Behind a robot's round base, cables turn sideways into two bought connector enclosures; design the open housing that carries these, 1,500 a year, with a separate lid for its top and back. From the turning axis on the floor, +y rearward, it stands at z=32 on M8 screws at (±60,290) and (±60,316), clears a drum of radius 270 and a 25 mm post at (102,281), and stays below a turning band at z=338. The enclosures sit on faces at x=±160, centred on y=340, z=180, each on four M5 screws 60 mm apart in y and 120 in z. Their cable holes are 44 mm at that centre on +x and 20 mm at z=120 on −x; an M6 earth screw sits at y=340, z=64 on +x, and M5 lid screws on both sides at y/z 412/60, 250/280, 290/280 and 412/280.

Two side faces and a floor are all that the neighbours need, so the box is one U of 3 mm mild steel, laser cut and folded with two bends. It needs no welding, and with the lid off its top and back are open for laying in the cables.

The front edge of the floor follows the drum at radius 273, which leaves 3 mm. A slot from that edge back to y = 295 passes the post with about 2 mm on each side, so the box slides in from the rear. The sides end at z = 292, well under the turning band.

An M5 thread cut in 3 mm of sheet would have fewer than four turns. The 16 holes for lid and enclosures are therefore 6.4 mm, for self-clinching nuts. These holes and the earth hole are masked when the box is powder coated, so the nuts seat on bare steel and the earth screw makes contact.

The model, in FreeCAD:

```python
"""Connection box."""

import FreeCAD as App
import Part
from FreeCAD import Vector

LEAD_IN = 0.5
CLEARANCE = {3: 3.4, 4: 4.5, 5: 5.5, 6: 6.6, 8: 9, 10: 11, 12: 13.5, 20: 22}
FOOT_T = 32
DRUM_R = 270
BOX_T, BOX_W, BOX_Y, BOX_TOP, BOX_CLEAR_R = 3.04, 320, (228, 430), 300, DRUM_R + 3
BOX_FLOOR_SCREWS = [(x, y) for x in (-60, 60) for y in (290, 316)]
CLINCH_HOLE = 6.4  # self-clinching nut M5
BOX_LID_SCREWS, BOX_EAVE_SCREWS = [(412, 60)], [(y, 280) for y in (250, 290, 412)]
BOX_SIDE_TOP = 292
CASE_AT = (340, 180)
CASE_SCREWS = (60, 120)
CASE_PORT_D = 44
BOARD_PORT = (-60, 20)  # above the enclosure's middle, diameter
POST_D = 25
DISC_R, DISC_Z = 317, (480, 497)
X, Z = Vector(1, 0, 0), Vector(0, 0, 1)


def grid(place, size):
    point, way = place
    return [(point + Vector(0, i * size[0] / 2, j * size[1] / 2), way) for i in (-1, 1) for j in (-1, 1)]


def block(x0, x1, y0, y1, z0, z1):
    return Part.makeBox(x1 - x0, y1 - y0, z1 - z0, Vector(x0, y0, z0))


def bored(places, d, depth):
    """Holes from places (point, way), where way points out of the mouth."""
    return [Part.makeCylinder(d / 2, depth + LEAD_IN, point + way * LEAD_IN, way * -1) for point, way in places]


A1_GAUGE = App.Rotation(Z, -20).multVec(Vector(0, DISC_R - 18, DISC_Z[1]))
POST = Vector(A1_GAUGE.x, A1_GAUGE.y, FOOT_T)
BOX_BEND = 4
MOTOR_CASE = (Vector(BOX_W / 2, *CASE_AT), X)
BOARD_CASE = (Vector(-BOX_W / 2, *CASE_AT), X * -1)
BOX_LID_BOLTS = [(Vector(u * BOX_W / 2, y, z), X * u) for u in (-1, 1) for y, z in BOX_LID_SCREWS + BOX_EAVE_SCREWS]
EARTH = (Vector(BOX_W / 2, CASE_AT[0], FOOT_T + 32), X)
BOX_NUTS = BOX_LID_BOLTS + grid(MOTOR_CASE, CASE_SCREWS) + grid(BOARD_CASE, CASE_SCREWS)
BOARD_HOLE = (BOARD_CASE[0] + Vector(0, 0, BOARD_PORT[0]), BOARD_CASE[1])
BOX_HOLES = bored(BOX_NUTS, CLINCH_HOLE, 5) + bored([EARTH], CLEARANCE[6], 5) + bored([MOTOR_CASE], CASE_PORT_D, 5) + bored([BOARD_HOLE], BOARD_PORT[1], 5)
POST_NOTCH = (round(POST.x - POST_D / 2 - 2), round(POST.x + POST_D / 2 + 2), round(POST.y + POST_D / 2 + 2))  # x, x, y


def rounded_block(x0, x1, y0, y1, z0, z1, r):
    """A block whose two lower edges along y are rounded."""
    shape = block(x0, x1, y0, y1, z0, z1)
    edges = [e for e in shape.Edges if abs(e.CenterOfMass.z - z0) < 1e-6 and abs(e.CenterOfMass.x) > 1]
    return shape.makeFillet(r, edges)


def folded(u0, u1, v0, v1, t, r, y0, y1):
    """A channel of sheet with two bends, open at the top."""
    outside = rounded_block(u0, u1, y0, y1, v0, v1, r + t)
    return outside.cut(rounded_block(u0 + t, u1 - t, y0, y1, v0 + t, v1, r))


def round_drum_and_post():
    return [Part.makeCylinder(BOX_CLEAR_R, BOX_TOP), block(*POST_NOTCH[:2], 0, POST_NOTCH[2], 0, BOX_TOP)]


box = folded(-BOX_W / 2, BOX_W / 2, FOOT_T, BOX_SIDE_TOP, BOX_T, BOX_BEND, BOX_Y[0], BOX_Y[1] - BOX_BEND - BOX_T)
for tool in round_drum_and_post():
    box = box.cut(tool)
box = box.cut(BOX_HOLES + bored([(Vector(x, y, FOOT_T + BOX_T), Z) for x, y in BOX_FLOOR_SCREWS], CLEARANCE[8], 5))

result = box.removeSplitter()
Part.show(result)
```
